The main switch of our rescue float sits on the foredeck, a formed plastic skin too thin to hold it. Design the piece that carries the switch and closes the hole beneath it.

Everything is measured from the switch's axis and the deck's surface. The deck has a 24 mm hole, and four M3 threads at ±16.5 mm in both directions. A foam ring, 24 mm inside and 38 mm outside, lies round the hole and must be squeezed from 3 mm to 2 mm; 2 mm washers at the screws set that gap. The switch has an M12 bush with 10 mm of thread below its shoulder and a nut 6 mm thick, which hangs in the hole. A duct rim begins 40 mm from the axis.

Wet hands and gloves work the toggle. Sealing is IP67, in salt spray. One per craft, so 100 a year.

The plate's real work is to press a soft ring evenly while someone pushes a lever on top of it. I laser-cut it from 2 mm 6061-T6.

Thickness is bounded from above by the switch: 2 mm of plate and 6 mm of nut use 8 of the 10 mm of thread, so the nut is fully engaged. The metal is still far stiffer than the foam, and between screws 33 mm apart it stays flat.

The outline is a 44 mm square with 4 mm corners. It covers the 38 mm ring completely and leaves 5.5 mm from each screw's centre to the edge. Its corners reach about 30 mm from the axis, clear of the duct rim. The bush hole is 12.2 mm and the four screw holes are 3.4 mm, which takes up the spread of threads set in a formed skin. The bush's 0.2 mm of play lies inside the foam ring, where the ring can't keep water out, so the switch's shoulder is set on the plate in sealant.

The model, in FreeCAD:

```python
"""Switch plate. Its underside is at z = 0, which is 2 mm above the deck."""

import FreeCAD as App
import Part
from FreeCAD import Vector

SIDES = (1, -1)  # the two ways along x and along y
SWITCH_PLATE = 44
SWITCH_PLATE_T = 2
SWITCH_PITCH = 33
CLEAR = {2: 2.4, 2.5: 2.9, 3: 3.4, 4: 4.5, 5: 5.5, 6: 6.6}


def corners(dx, dy):
    return [Vector(i * dx / 2, j * dy / 2, 0) for i in SIDES for j in SIDES]


SWITCH_SPOTS = corners(SWITCH_PITCH, SWITCH_PITCH)


def pegs(d, z0, z1, places=(Vector(),)):
    """Round bosses, or the room of round holes, from z0 to z1 at each place."""
    return [Part.makeCylinder(d / 2, z1 - z0, place + Vector(0, 0, z0)) for place in places]


plate = Part.makeBox(SWITCH_PLATE, SWITCH_PLATE, SWITCH_PLATE_T, Vector(-SWITCH_PLATE / 2, -SWITCH_PLATE / 2, 0))
upright = [
    e for e in plate.Edges
    if abs(e.Vertexes[0].X - e.Vertexes[1].X) < 1e-6 and abs(e.Vertexes[0].Y - e.Vertexes[1].Y) < 1e-6
]
plate = plate.makeFillet(4, upright)
plate = plate.cut(pegs(CLEAR[3], 0, SWITCH_PLATE_T, SWITCH_SPOTS) + pegs(12.2, 0, SWITCH_PLATE_T))

result = plate
Part.show(result)
```
